- Job: lies under the heads of the screws that hold a thin strain wave cup to its output hub, and spreads their force over the cup's boss.
- Datum: the boss's free face, inside the cup. The boss is 40 mm across, with a 20 mm bore, and 5.3 mm thick.
- Screws: eight M6 × 16 on a 30 mm circle, heads 10 mm across and 6 mm high, tightened to 15 N m. They enter threads 7.6 mm deep in the hub, directly behind the boss.
- Room: 13 mm from the boss to the end screw of the motor shaft, which spins. This piece and the screw heads share it. The cup is 61 mm wide inside at that face.
- Load: 137 N m peak through the joint, by friction.
- Runs in grease, turning with the arm.
- 4,000 a year.

Each screw pulls about 15 / (0.2 × 0.006) = 12.5 kN. Under a 10 mm head over a 6.6 mm hole that is 282 MPa, too much for soft aluminium, so the ring is C45, turned and drilled, with a thin black finish.

The eight screws hold 8 × 12.5 kN × 0.15 × 15 mm = 225 N m by friction, against 137 N m.

The ring is 41 mm across with 0.5 mm chamfers, so its flat face is 40 mm, the same as the boss. The bore is 18 mm, or 19 mm at its chamfered mouths. The heads reach from 10 to 20 mm radius and so rest fully on the face.

Thickness is 4.7 mm. With the 5.3 mm boss that uses 10 mm of the screw and leaves 6 mm in the hub's thread, one full diameter. Ring and heads take 10.7 mm of the 13 mm room, which keeps 2.3 mm to the spinning end screw.

The model, in build123d:

```python
"""Clamp ring. Spreads the screws' force over the flexspline's boss."""

import math
from build123d import *

CLEAR = {3: 3.4, 4: 4.5, 5: 5.5, 6: 6.6, 8: 9}  # ISO 273 medium
LEAD_IN = 0.5
UP = (Align.CENTER, Align.CENTER, Align.MIN)


def polar(r, angle, centre=(0, 0)):
    return (centre[0] + r * math.cos(math.radians(angle)), centre[1] + r * math.sin(math.radians(angle)))


def circle_of(d, count, start=0, centre=(0, 0)):
    return [polar(d / 2, start + 360 * k / count, centre) for k in range(count)]


CUP_SCREWS = circle_of(30, 8)
CUP_BOSS = 40
CLAMP_RING_T = 4.7
CLAMP_RING = ([(CUP_BOSS + 2 * LEAD_IN, 0, CLAMP_RING_T)], [(18, 0, CLAMP_RING_T)])


def disc(d, z0, z1, points=((0, 0),), mode=Mode.ADD, plane=Plane.XY):
    """Cylinders from z0 to z1 at the points of a plane."""
    with Locations(*[plane.location * Pos(x, y, min(z0, z1)) for x, y in points]):
        Cylinder(d / 2, abs(z1 - z0), align=UP, mode=mode)


def bore(d, z0, z1, points=((0, 0),), plane=Plane.XY):
    disc(d, z0, z1, points, Mode.SUBTRACT, plane)


def outline(points, plane=Plane.XY, radius=0):
    """A sketch of one polygon, its corners rounded."""
    turn = sum(a[0] * b[1] - a[1] * b[0] for a, b in zip(points, [*points[1:], points[0]]))
    with BuildSketch(plane) as sketch:
        Polygon(*(points if turn > 0 else points[::-1]), align=None)
        if radius:
            fillet(sketch.vertices(), radius)
    return sketch.sketch


def turned(profile, mode=Mode.ADD):
    """Revolves an outline of (radius, z) about the z axis."""
    revolve(outline(profile, Plane.XZ), Axis.Z, mode=mode)


def stepped(steps, inside=False):
    """The contour (radius, z) of a row of (diameter, from, to), with a lead-in on each edge that stands out."""
    way, points = (1 if inside else -1), []
    for k, (d, z0, z1) in enumerate(steps):
        free = [not 0 <= n < len(steps) or way * (steps[n][0] - d) > 3 * LEAD_IN for n in (k - 1, k + 1)]
        points += [(d / 2 + way * LEAD_IN, z0), (d / 2, z0 + LEAD_IN)] if free[0] else [(d / 2, z0)]
        points += [(d / 2, z1 - LEAD_IN), (d / 2 + way * LEAD_IN, z1)] if free[1] else [(d / 2, z1)]
    return points


def lathe_body(outside, inside=None):
    hole = stepped(inside, True) if inside else [(0, outside[0][1]), (0, outside[-1][2])]
    turned(stepped(outside) + hole[::-1])


with BuildPart() as ring:
    lathe_body(*CLAMP_RING)
    bore(CLEAR[6], 0, CLAMP_RING_T, CUP_SCREWS)

result = ring.part
```
